A pin links a robot's swinging arm to the cylinder that helps to carry it.

- The arm's lug has a reamed 40 mm hole, closed at the far end. From the outer face it runs through a 38 mm cheek, a 66 mm gap and a further 48 mm of iron.
- In the middle of the gap sits a roller bearing, 40 mm bore and 38 mm wide, fixed in the cylinder's eye.
- A 6 mm keeper plate lies on the lug's outer face. Its straight edge is 15 mm from the hole's axis, and it has to stop the pin from sliding and turning.
- Load: up to 60 kN across the pin, pulsing with each stroke.
- Fitters must be able to draw the pin from outside, after years in place.
- 1,500 a year.

The load bends the pin across the gap. If the two sides carry it at their middles, the moment is 30 × (54 − 9.5) = 1,340 N m, and a 40 mm section sees 213 MPa. For pulsing load that calls for 42CrMo4. Induction hardening gives it a skin that survives fitting and fretting, and it is ground to 39.98 mm for the reamed hole.

At 164 mm long, the pin stands 14 mm out of the lug and stops 2 mm short of the hole's end. In that free end a slot, 6.2 mm wide and 5 mm deep, takes the keeper plate. The flat floor stops turning, the sides stop sliding, and the cut lies outside the loaded length.

Since the hole is blind, nobody can drive the pin out. An M12 thread, 20 mm deep in the outer end, takes a puller.

The model, in CadQuery:

```python
"""Eye pin. Z runs into the lug from the pin's outer end, so the lug's outer face lies at 14."""

import cadquery as cq

LEAD_IN = 0.5
PITCH = {3: 0.5, 4: 0.7, 5: 0.8, 6: 1, 8: 1.25, 10: 1.5, 12: 1.75, 16: 2, 20: 2.5}
PIN_D = 40
EYE_PIN_LENGTH = 164
KEEPER_THICK = 6
PIN_PROUD = 14
PIN_SLOT = 6.2
PIN_SLOT_DEPTH = 5


def tapped(m, length):
    """Drilled hole with its point; thread at the major diameter."""
    pitch = PITCH[m]
    d = round(m - pitch + 0.01, 1)
    depth = length + 3 * pitch
    return (
        cq.Workplane("XZ")
        .polyline([
            (0, -2),
            (m / 2, -2),
            (m / 2, length),
            (d / 2, length),
            (d / 2, depth),
            (0, depth + 0.3 * d),
        ])
        .close()
        .revolve(360, (0, 0), (0, 1))
    )


pin = (
    cq.Workplane("XY")
    .circle((PIN_D - 0.02) / 2)
    .extrude(EYE_PIN_LENGTH)
    .faces("<Z or >Z")
    .edges()
    .chamfer(LEAD_IN)
)

slot = (
    cq.Workplane("XY")
    .box(PIN_D, PIN_D, PIN_SLOT, centered=(False, True, True))
    .translate((PIN_D / 2 - PIN_SLOT_DEPTH, 0, PIN_PROUD - KEEPER_THICK / 2))
)

result = pin.cut(slot).cut(tapped(12, 20))
```
